- Five surge arresters in each cubicle need a metal end at top and bottom: 400 pieces a year.
- Job: carry surges of up to 10 kA into a column of zinc oxide discs, keep the column pressed together, and give the arrester its threaded connection.
- Datum: the outer end face, on the arrester's axis.
- Inner end: a disc of 36 mm diameter bears on it flat.
- Outer end: an M10 stud or bolt, which enters by up to 15.5 mm.
- Round the column: a glass-epoxy winding, 42 mm outside, made in place while the column is pressed. It is the only thing that ties the two ends together.
- Over the winding: moulded silicone, 50 mm across at its trunk.
- Load: a spring in the column pushes the ends apart with 5 kN for life.
- Outdoor air, -25 to 40 C.

Five kilonewtons try to push this end off the column, and only the winding holds it. A smooth cylinder would depend on adhesion, so I turn a waist into it: 33 mm across for 8 mm, with slopes 3 mm long back to 36 mm. The fibres settle in there and bear on the inner slope. Its projected area is π/4 × (36² - 33²) = 163 mm², which gives 31 MPa.

The inner face is 36 mm across, so it covers the whole disc and spreads the surge over it. At the outer end a rim of 49 mm, 6 mm thick, covers the end of the 42 mm winding.

Aluminium 6061-T6 conducts well, and turns from bar in a programmed lathe. The M10 thread is 18 mm deep, more than the 15.5 mm that enters. Its drilling is 24 mm deep to the cone, within a total height of 35 mm, so the inner face stays whole.

The part in build123d (millimetres):

```python
"""Arrester electrode. Its outer face is z = 0; tapped M10."""

import math
from build123d import *

TAP_DRILL = {6: 5, 8: 6.8, 10: 8.5, 12: 10.2, 16: 14}
EDGE = 0.5
DRILL_POINT = 118
VARISTOR_D = 36
ELECTRODE_H = 35
ELECTRODE_RIM = 6
ELECTRODE_D, ELECTRODE_THREAD, ELECTRODE_DRILLED = 49, 18, 24


def outline(corners, plane=Plane.XY):
    """A face through corners (u, v) or (u, v, radius)."""
    points, turns = [Vector(c[0], c[1]) for c in corners], []
    for i, (corner, p) in enumerate(zip(corners, points)):
        if len(corner) < 3:
            turns.append((p, p, p))
            continue
        a, b = (points[i - 1] - p).normalized(), (points[(i + 1) % len(points)] - p).normalized()
        half, r = math.acos(a.dot(b)) / 2, corner[2]
        turns.append((p + a * (r / math.tan(half)), p + (a + b).normalized() * (r / math.sin(half) - r), p + b * (r / math.tan(half))))
    with BuildSketch(plane) as sketch:
        with BuildLine():
            for i, (start, middle, end) in enumerate(turns):
                if (turns[i - 1][2] - start).length > 1e-6:
                    Line(turns[i - 1][2], start)
                if start != end:
                    ThreePointArc(start, middle, end)
        make_face()
    return sketch.sketch


def turned(corners, mode=Mode.ADD, at=Location()):
    """Revolves the profile (radius, z) about the z of at."""
    revolve(outline(corners, Plane(at * Plane.XZ.location)), Axis.Z.located(at), mode=mode)


def drilled(d, depth):
    """Corners of a drilled hole's floor at depth, from its wall to its point."""
    return [(d / 2, depth), (0, depth + d / 2 / math.tan(math.radians(DRILL_POINT / 2)))]


def tapped(d, thread, depth):
    """Corners of a blind tapped hole along z, from its mouth at z = 0 to its point."""
    return [(d / 2 + EDGE, 0), (d / 2, EDGE), (d / 2, thread), (TAP_DRILL[d] / 2, thread), *drilled(TAP_DRILL[d], depth)]


WAIST = [(VARISTOR_D / 2 - depth, ELECTRODE_RIM + z) for depth, z in ((0, 5), (1.5, 8), (1.5, 16), (0, 19))]

r = VARISTOR_D / 2
with BuildPart() as part:
    turned([(ELECTRODE_D / 2, 0, 2), (ELECTRODE_D / 2, ELECTRODE_RIM), (r, ELECTRODE_RIM), *WAIST, (r, ELECTRODE_H), (0, ELECTRODE_H),
            *tapped(10, ELECTRODE_THREAD, ELECTRODE_DRILLED)[::-1]])

result = part.part
```
